A music box's whole movement stands on this plate, which hangs between case walls 244 mm apart on M5 screws at x = ±242, 6 mm below its top; 60 are made yearly and weight counts. In mm from its centre and top, it must clear a 56 mm cylinder with its end wheel (x −208 to 217, y −12, z 14), strikers behind it to y 60, a 69 mm barrel (x −257 to −225, y −57, z 26) with an 82 mm toothed rim at its right end, from x −231, and a stop cross on its right face that sweeps 74 mm about the same axis, out to x −222, a 109 mm drum (x −186, y 59 to 97, z 12) and a 37 mm gear (x 222, y −42, z 14). M4 screws from below pass through to feet at (−240/232, −12 ± 7.5), (−265/−215, −85.4/−51.4), (216/231.5, −95), (−252/−120, 78 ± 7.5), (168 ± 7.5, 95) and (0, 73); it takes threads M5 at y −93, x −140 to 140 every 56, M4 at (−218/228, 21), and M3 at (254, −60), (254, 11) and (226, 13).

The plate is cast iron, 552 × 243.7 × 12 mm, which leaves 0.15 mm at each wall. It is sand-cast, drilled for the four clamping screws, milled on both faces and both long edges, then drilled and tapped for the rest. The long edges can't stay as cast: sand casting may leave them a millimetre out, and the gap is only 0.15 mm. The 12 mm thickness gives the M5 case screws room in the edges: a 5 mm thread at mid-height leaves 3.5 mm above and below.

Two windows clear everything that dips below the top face. The large one takes the cylinder, strikers, drum and small gear; the other takes the barrel. They cut the plate from 11.6 to about 7.1 kg.

The 17 holes for screws from below are 4.3 mm, so a foot can be shifted slightly to set the depth of a gear mesh before tightening. Four 5.5 mm holes with 20 mm pockets on both faces take the screws that hold the casting while it is faced. The screw heads sit in the pockets, below the cutter.

CAD program (CadQuery, mm):

```python
"""Bedplate; z = 0 is its underside, so the top face that the brief measures from is z = 12."""

from math import cos, radians, sin
import cadquery as cq

DEPTH = 280
WALL = 18
IN_Y = DEPTH / 2 - WALL
CASE_SCREW_X = 242


def polar(r, angle, centre=(0, 0)):
    return centre[0] + r * cos(radians(angle)), centre[1] + r * sin(radians(angle))


BED_L = 552
BED_W = 2 * IN_Y - 0.3
BED_T = 12
AXIS = (-12, 157)
BRIDGE_T, BRIDGE_X, BRIDGE_SCREW = 8, (-244, 228), 7.5
CONTROL_X = 254
START_Y = -60
CHANGE_Y = 11
FINGER_Y = AXIS[0] + 23.3
STOP_SCREW = (226, FINGER_Y + 1.7)  # its head stops a lever that turns on the top face
BARREL_GEAR, PINION_GEAR = (1, 80, -0.3), (1, 14, 0.3)
BARREL_ANGLE = 165
BARREL = polar((BARREL_GEAR[1] + PINION_GEAR[1]) * BARREL_GEAR[0] / 2, BARREL_ANGLE, AXIS)
MOTOR_BRIDGE_X, MOTOR_SCREWS = (-269, -219), (-28, 6)
BLOCK_X = 209.5
BLOCK_Y = -106
BLOCK_SCREWS = ((6.5, 11), (22, 11))
FIGURE_Y = 73
DRUM_X = -186
DRUM_R = 53
DRUM_L = 35
SKIN_T = 0.5
SPACER_L = 9
FACE_Y = 60
CASTANET_X = 168
CASTANET_L = 31
DRUM_Y = FACE_Y + SKIN_T + DRUM_L / 2
RAIL_Y = 6
RAIL_W = 30
RAIL_SCREWS = (-218, 228)
COMB_Y = -102
COMB_SCREWS = range(-140, 141, 56)

DRUM_POST_X = [DRUM_X + side * (DRUM_R + SPACER_L + BRIDGE_T / 2) for side in (-1, 1)]
CASTANET_POST_Y = FACE_Y + CASTANET_L + BRIDGE_T / 2
UNDER_SCREWS = [(x + BRIDGE_T / 2, AXIS[0] + side * BRIDGE_SCREW) for x in BRIDGE_X for side in (-1, 1)]
UNDER_SCREWS += [(x + BRIDGE_T / 2, BARREL[0] + y) for x in MOTOR_BRIDGE_X for y in MOTOR_SCREWS]
UNDER_SCREWS += [(BLOCK_X + x, BLOCK_Y + y) for x, y in BLOCK_SCREWS]
UNDER_SCREWS += [(x, DRUM_Y + side * BRIDGE_SCREW) for x in DRUM_POST_X for side in (-1, 1)]
UNDER_SCREWS += [(CASTANET_X + side * BRIDGE_SCREW, CASTANET_POST_Y) for side in (-1, 1)] + [(0, FIGURE_Y)]
WINDOWS = (
    [(-210, -40), (208, -40), (208, -60), (227, -60), (227, -28), (220, -28), (220, 63), (-128, 63), (-128, 104), (-244, 104), (-244, 54), (-210, 54)],
    [(-259, -95), (-220, -95), (-220, -22), (-234, -22), (-234, -31), (-259, -31)])
CLAMPS = [(side * x, y) for x, y in ((182, -100), (100, 100)) for side in (-1, 1)]
CLAMP_POCKET = [(0, 1.8), (10, 1.8), (10.5, BED_T), (0, BED_T)]

pocket = (
    cq.Workplane("XZ")
    .polyline(CLAMP_POCKET).close()
    .revolve(360, (0, 0, 0), (0, 1, 0))
    .faces("<Z").edges().fillet(2.5)
)

bed = cq.Workplane("XY").box(BED_L, BED_W, BED_T, centered=(True, True, False))
for window in WINDOWS:
    bed = bed.cut(cq.Workplane("XY").polyline(window).close().extrude(BED_T).edges("|Z").fillet(3))
for x, y in CLAMPS:
    for angle in (0, 180):
        bed = bed.cut(pocket.rotate((0, 0, 0), (1, 0, 0), angle).translate((x, y, BED_T / 2)))

bed = (
    bed.copyWorkplane(cq.Workplane("XY", origin=(0, 0, BED_T)))
    .pushPoints(CLAMPS).hole(5.5)
    .pushPoints(UNDER_SCREWS).hole(4.3)
    .pushPoints([(x, COMB_Y + 9) for x in COMB_SCREWS]).hole(5)
    .pushPoints([(x, RAIL_Y + RAIL_W / 2) for x in RAIL_SCREWS]).hole(4)
    .pushPoints([(CONTROL_X, START_Y), (CONTROL_X, CHANGE_Y), STOP_SCREW]).hole(3)
)
for side in (-1, 1):
    bed = bed.cut(
        cq.Workplane("XZ", origin=(0, side * BED_W / 2, BED_T / 2))
        .pushPoints([(-CASE_SCREW_X, 0), (CASE_SCREW_X, 0)])
        .circle(5 / 2)
        .extrude(side * 13)
    )

result = bed
```
